Two plastic covers meet over the battery of a driverless truck, and their seam needs something firm below it. The rear cover is taken off for service; the front one stays.

Take x forward from the front face of the driver's bay wall, y to the left from the console wall's face.
- Both covers lie with their undersides at one height, which I call z 0. The seam is a gap of 2 mm with its middle at x 36.
- The front cover starts to rise at x 58.
- The rear cover lies flat on the seam from about y 242 to 420 and must be held there.
- The console wall ends at y 0. The bay wall, 5 mm thick with its top at z 0, runs from y 388 to 784.
- The left body panel begins at y 786.
- The battery's top is at z -33.

A fitter may kneel on the seam with 800 N. Indoor use, 200 a year.

A straight seam over two steel walls calls for a plain flat bar, so I saw it from 60 x 8 mm S235 and weld it to both walls.

It runs the full 784 mm. Its rear edge lies along the bay wall, which leaves 388 mm free between that wall and the console. Kneeling in the middle of the free part gives 800 x 388 / 4 = 77,600 N mm. The section has 60 x 8² / 6 = 640 mm³, so the stress is 121 MPa. A 5 mm bar would see 310 MPa and yield. The 8 mm bar leaves 25 mm over the battery.

At 60 mm the width ends about where the front cover rises. The rear cover gets 35 mm to lie on and the front one 21.

Two M5 threads at x 20, y 268 and 358, hold the rear cover. They go right through, so no nut has to be reached under the deck.

The model, in build123d:

```python
"""Deck bar, drawn in the truck's own frame: the brief's zero point lies at x -646, y -288, z 856."""

from functools import cache
from build123d import *

BODY_HALF = 500
SKIN = 2
FRAME_HALF = BODY_HALF - SKIN
SHELF_T = 8
SHELF_REAR = -646
LOW_DECK_Z = 856
CONSOLE_Y = -288
SEAM_X = -610
DECK_BAR_W = 60
BAY_GAP = 2
BAY_EDGE = FRAME_HALF - BAY_GAP


def grid(us, vs):
    return [(u, v) for u in us for v in vs]


def level(z):
    return Plane.XY.offset(z)


def spots(way, height, points):
    """Places on the plane at that height along an axis, facing that way; points give the other two coordinates."""
    k, sign = "xyz".index(way[1]), 1 if way[0] == "+" else -1
    normal, along = [sign * (i == k) for i in range(3)], [(0, sign, 0), (-sign, 0, 0), (1, 0, 0)][k]
    return [Plane((*p[:k], height, *p[k:]), x_dir=along, z_dir=normal).location for p in points]


def outline(*corners):
    """A sketch through corners (u, v), or (u, v, radius) where one is rounded."""
    area = sum(a[0] * b[1] - a[1] * b[0] for a, b in zip(corners, corners[1:] + corners[:1]))
    with BuildSketch() as sketch:
        Polygon(*[c[:2] for c in corners[::1 if area > 0 else -1]], align=None)
        for u, v, r in (c for c in corners if len(c) == 3 and c[2]):
            fillet(sketch.vertices().sort_by_distance((u, v, 0))[0], r)
    return sketch.sketch


def oblong(us, vs, r=0):
    return outline((us[0], vs[0], r), (us[1], vs[0], r), (us[1], vs[1], r), (us[0], vs[1], r))


def holes(places, d, depth=None):
    with Locations(*places):
        Hole(d / 2, depth)


DECK_BAR_SCREWS = grid([SEAM_X - 16], (-20, 70))


@cache
def make_deck_bar():
    with BuildPart() as part:
        extrude(level(LOW_DECK_Z) * oblong((SHELF_REAR, SHELF_REAR + DECK_BAR_W), (CONSOLE_Y, BAY_EDGE)), -SHELF_T)
        holes(spots("+z", LOW_DECK_Z, DECK_BAR_SCREWS), 5)
    return part.part


result = make_deck_bar()
```
